Our lift propellers are carbon, and bare screw heads would dig into the hub. Something has to go between. Per year: 600.

Measured from the rotor's axis: the hub is 28 mm across and 8 mm thick, with two 3.2 mm holes 14 mm apart. Under it the motor has M3 threads 7 mm deep on the same spacing. A 4 mm pilot on the motor enters the hub from below but ends 4 mm under its top. The screws are M3 x 16 button heads, 5.7 mm across.

The propeller lifts with up to 92 N, so it pulls on the screws. It turns at up to 6,500 rpm, so balance matters. Propellers come off for every trip, outdoors, with a hex key.

A round disc with its two holes opposite each other is in balance by shape, so that is all this part is. It is 24 mm across. The screw heads reach 9.9 mm from the axis, so they sit fully on it, and it stays inside the 28 mm hub.

Thickness follows from the screw. With 2 mm of plate and 8 mm of hub, an M3 x 16 enters the motor by 6 mm and doesn't bottom in the 7 mm thread. Each screw carries 46 N of lift, which 2 mm of aluminium spreads over the carbon.

The holes are 3.4 mm, free for M3. There is none in the middle, because the pilot ends inside the hub.

I cut it by laser from 6061-T6 sheet, tumble the edges smooth for the hands that refit it, and anodise it black.

The part in CadQuery (millimetres):

```python
"""Hub plate."""

import cadquery as cq

SIDES = (1, -1)
HUB_SCREWS = 14
HUB_PLATE = (24, 2)

plate = (
    cq.Workplane("XY")
    .circle(HUB_PLATE[0] / 2)
    .pushPoints([(k * HUB_SCREWS / 2, 0) for k in SIDES])
    .circle(3.4 / 2)
    .extrude(HUB_PLATE[1])
)

result = plate
```
